Please design the lid of a hexacopter's hub; 300 a year. Datum is the hub's centre, with x along one arm.

- Six arm hinges, every 60 degrees, 31 mm wide, end at radius 166.5. Each has M3 threads at radii 124.5, 144 and 163.5, 12.5 mm either side of its middle, and pushes inward with up to 1.27 kN.
- In each hinge a 6 mm wide latch lever comes up through the lid. It needs radii 144 to 159.5 free.
- Six side panels, 1.5 thick, between the hinges: inner face 133.5 from the centre, two 10 mm tabs each, 37 either side of the middle.
- M3 screws: pillars (±62, ±40); tray posts (±107.5, ±41) and (±107.5, ±70.5); aerial masts (±32, ±108), (±41, ±108) and (±107.5, 0).
- Canopy at (±92.5, ±45), on M3 press nuts for 4.2 mm holes.
- Electronics 90 mm square stand up through the middle; an aerial lead at (0, -100).

Nearly all the load lies in the plane of the lid, so a flat sheet does the work. I take 2 mm phenolic laminate with carbon cloth, routed. Six screws share a hinge's 1.27 kN at 210 N each, which bears on the hole with 210 / (3 x 2) = 35 MPa.

The outline is a hexagon, 275 mm over its flats, with a 32 mm wide lobe over each hinge that ends at radius 166.5, flush with it. A 10 mm radius blends each lobe into the hexagon.

Lever slots run from radius 143.5 to 160.5 and are 7.6 wide, so the lever has 0.8 mm a side and its curled tip passes when the lid is laid on. Tab slots are 1.7 wide for the 1.5 mm panels and leave 2.4 mm of plate outside them.

The middle opening is 104 mm square with 20 mm corners, which keeps 9 mm of plate to the pillar holes. M3 holes are 3.2. The aerial lead gets a 14 x 4 slot.

The model, in build123d:

```python
"""Top plate."""

from math import cos, radians, sin
from build123d import *

def quarters(x, y):
    return [(x, y), (x, -y), (-x, y), (-x, -y)]


CLEAR = {2.5: 2.7, 3: 3.2}
ARMS = 6
PLATE_T = 2
HUB_APOTHEM = 137.5
LOBE_W, LOBE_ROOT_R, LOBE_TIP_R = 32, 10, 1.5
PANEL_T = 1.5
PANEL_APOTHEM = 133.5
TAB_L = 10
TAB_X = 37
TAB_PLAY = 0.2
LEVER_SLOT_W, SLOT_R = 7.6, 1.1
TOP_LEVER_SLOT = (143.5, 160.5)
HATCH, HATCH_R = 104, 20  # opening under the canopy
AERIAL_SLOT, AERIAL_Y = (14, 4), -100
MAST_HOLES = [*quarters(32, 108), *quarters(41, 108), (107.5, 0), (-107.5, 0)]
SPACER_AT = quarters(62, 40)
PIVOT_R = 171.5
CHEEK_T = 6
CHEEK_GAP = 19
CHEEK_POST = -5
TOP_SCREWS = (-8, -27.5, -47)
SCREW_LINE = (CHEEK_GAP + CHEEK_T) / 2
CANOPY_SCREWS = quarters(92.5, 45)
CLINCH_HOLE = 4.2  # press nuts under the top plate
POST_AT = quarters(107.5, 41) + quarters(107.5, 70.5)
ARM_ANGLES = [k * 360 / ARMS for k in range(ARMS)]


def outline(*corners):
    """A face through corners (x, y) or (x, y, radius)."""
    with BuildSketch() as shape:
        Polygon(*[tuple(c[:2]) for c in corners], align=None)
        for x, y, *radius in corners:
            if radius:
                fillet(shape.vertices().sort_by_distance((x, y, 0))[0], radius[0])
    return shape.sketch


def xy(point, *radius):
    return (point.X, point.Y, *radius)


def turned(point, angle):
    return xy(Vector(*point).rotate(Axis.Z, angle))


def hub_outline(tip):
    root = (HUB_APOTHEM - LOBE_W / 2 * sin(radians(180 / ARMS))) / cos(radians(180 / ARMS))
    lobe = [(root, -LOBE_W / 2, LOBE_ROOT_R), (tip, -LOBE_W / 2, LOBE_TIP_R), (tip, LOBE_W / 2, LOBE_TIP_R), (root, LOBE_W / 2, LOBE_ROOT_R)]
    return outline(*[(*turned(c[:2], a), c[2]) for a in ARM_ANGLES for c in lobe])


def hinge_holes(row):
    return [turned((PIVOT_R + x, side * SCREW_LINE), a) for a in ARM_ANGLES for x in row for side in (1, -1)]


def hub_slots(lever_slot):
    """Slots for the latch levers and for the tabs of the side panels."""
    start, end = lever_slot
    with BuildSketch() as slots:
        with PolarLocations((start + end) / 2, ARMS):
            RectangleRounded(end - start, LEVER_SLOT_W, SLOT_R)
        with PolarLocations(PANEL_APOTHEM + PANEL_T / 2, ARMS, start_angle=180 / ARMS):
            with Locations((0, TAB_X), (0, -TAB_X)):
                SlotCenterToCenter(TAB_L, PANEL_T + TAB_PLAY, rotation=90)
    return slots.sketch


with BuildPart() as plate:
    with BuildSketch():
        add(hub_outline(PIVOT_R + CHEEK_POST))
        add(hub_slots(TOP_LEVER_SLOT), mode=Mode.SUBTRACT)
        RectangleRounded(HATCH, HATCH, HATCH_R, mode=Mode.SUBTRACT)
        with Locations((0, AERIAL_Y)):
            SlotOverall(*AERIAL_SLOT, mode=Mode.SUBTRACT)
        with Locations(*hinge_holes(TOP_SCREWS), *POST_AT, *SPACER_AT, *MAST_HOLES):
            Circle(CLEAR[3] / 2, mode=Mode.SUBTRACT)
        with Locations(*CANOPY_SCREWS):
            Circle(CLINCH_HOLE / 2, mode=Mode.SUBTRACT)
    extrude(amount=PLATE_T)

result = plate.part
```
